Paint at 207 bar, 225 at most, passes through a filter before it reaches the spray hoses, and this is the filter's lower body. All places are from the centre of its underside, which stands on a steel shelf with two M6 screws 20 mm to the inboard side and 8 mm fore and aft. Paint arrives from behind through a G3/8 adapter, 25 mm up, whose seat is 27.3 mm from the axis. Two G3/8 outlets are wanted, to the front and to the outboard side. A bowl screws in from above with M40 × 1.5 and an O-ring that seals in a 44 mm bore; inside it stands a tubular screen, 18 mm across, that filters inward. A G1/4 drain and relief valve hangs through the shelf 13.5 mm behind the axis and must work even if the screen is blocked. 600 a year.

The body is round apart from its ports, so it is turned from 6061-T6 bar, 60 mm across and 61 mm high, then drilled and tapped on the mill.

One 6 mm riser, 13.5 mm behind the axis, sorts out the flow. The inlet port breaks into it. Upward it opens outside the screen, and downward it ends in the drain valve's G1/4 thread. The valve is therefore always ahead of the screen. Filtered paint comes down the middle and leaves by two 9 mm passages to the outlets.

The screen stands in an 18 mm recess in the floor. Each G3/8 port has a flat 26 mm spot face for its seal.

The thinnest wall to the outside is the 4 mm lip round the O-ring, 52 mm outside and 44 inside. Taken as a ring under full pressure it sees 22.5 × (26² + 22²) / (26² − 22²) = 136 MPa, against about 240 MPa yield. Only its lower part, below the O-ring, is actually loaded.

The part in FreeCAD (millimetres):

```python
"""Filter base."""

import FreeCAD as App
import Part
from FreeCAD import Vector

BOWL = (40, 1.5)
PORT, DRAIN_PORT = (16.7, 1.337), (13.2, 1.337)
PORT_DEPTH = 12
PASSAGE = 9
SEAL_SEAT = 26
BASE_SEAT = 27.3
FILTER_D = 52
FILTER_PORT = 25
FILTER_FLOOR = 37
BASE_H = 61
BASE_D = 60
SCREEN_D = 18
RISER = 13.5
FILTER_HOLES = [(20, 8), (20, -8)]


def filter_port(x, y):
    """Z points out of the port."""
    rotation = App.Rotation(Vector(0, 0, -1), Vector(-y, x, 0), Vector(x, y, 0), "ZXY")
    return App.Placement(Vector(x * BASE_SEAT, y * BASE_SEAT, FILTER_PORT), rotation)


COARSE = {3: 0.5, 4: 0.7, 5: 0.8, 6: 1, 8: 1.25, 10: 1.5}
PIPE_DRILLS = {PORT: 15.25, DRAIN_PORT: 11.8}


def drilled(body, d, depth, *mouths):
    """Holes that go in against the Z of each mouth."""
    holes = []
    for mouth in mouths:
        hole = Part.makeCylinder(d / 2, depth)
        hole.Placement = mouth * App.Placement(Vector(0, 0, -depth), App.Rotation())
        holes.append(hole)
    return body.cut(holes)


def sized(thread):
    """Diameter, pitch and tap drill."""
    d, pitch = thread if isinstance(thread, tuple) else (thread, COARSE[thread])
    return d, pitch, PIPE_DRILLS.get(thread, round(d - pitch, 1))


def tapped(body, thread, depth, *mouths):
    d, pitch, drill = sized(thread)
    body = drilled(body, d, depth, *mouths)
    return drilled(body, drill, depth + 3 * pitch, *mouths)


def underside(places):
    """Mouths on the bottom face; Z points down."""
    return [App.Placement(Vector(x, y, 0), App.Rotation(Vector(1, 0, 0), 180)) for x, y in places]


def filter_base_blank():
    # (diameter, z) points
    profile = [
        (0, 0), (BASE_D - 2, 0), (BASE_D, 1), (BASE_D, BASE_H - 18), (FILTER_D, BASE_H - 14), (FILTER_D, BASE_H), (45, BASE_H), (44, BASE_H - 1),
        (44, BASE_H - 8), (BOWL[0], BASE_H - 8), (BOWL[0], FILTER_FLOOR + 3), (BOWL[0] + 0.4, FILTER_FLOOR + 3), (BOWL[0] + 0.4, FILTER_FLOOR),
        (SCREEN_D, FILTER_FLOOR), (SCREEN_D, FILTER_FLOOR - 3), (0, FILTER_FLOOR - 3),
    ]
    passage_z = FILTER_PORT - PASSAGE / 2
    passage = Part.makeCylinder(PASSAGE / 2, FILTER_FLOOR - passage_z, Vector(0, 0, passage_z))
    points = [Vector(d / 2, 0, z) for d, z in profile]
    face = Part.Face(Part.makePolygon(points + points[:1]))
    return face.revolve(Vector(0, 0, 0), Vector(0, 0, 1), 360).cut(passage)


INLET_PORT, OUTLET_PORTS = filter_port(0, 1), [filter_port(0, -1), filter_port(-1, 0)]

base = filter_base_blank()
seat = App.Placement(Vector(0, 0, 5), App.Rotation())
base = drilled(base, SEAL_SEAT, 5, *[mouth * seat for mouth in (INLET_PORT, *OUTLET_PORTS)])
base = tapped(base, PORT, PORT_DEPTH, INLET_PORT, *OUTLET_PORTS)
base = drilled(base, PASSAGE, BASE_SEAT, *OUTLET_PORTS)
# up to the screen's outside, and down to the relief, which a blocked screen so can't cut off
base = base.cut(Part.makeCylinder(6 / 2, FILTER_FLOOR, Vector(0, RISER, 0)))
base = tapped(base, DRAIN_PORT, 11, *underside([(0, RISER)]))
base = tapped(base, 6, 11, *underside(FILTER_HOLES))

result = base.removeSplitter()
Part.show(result)
```
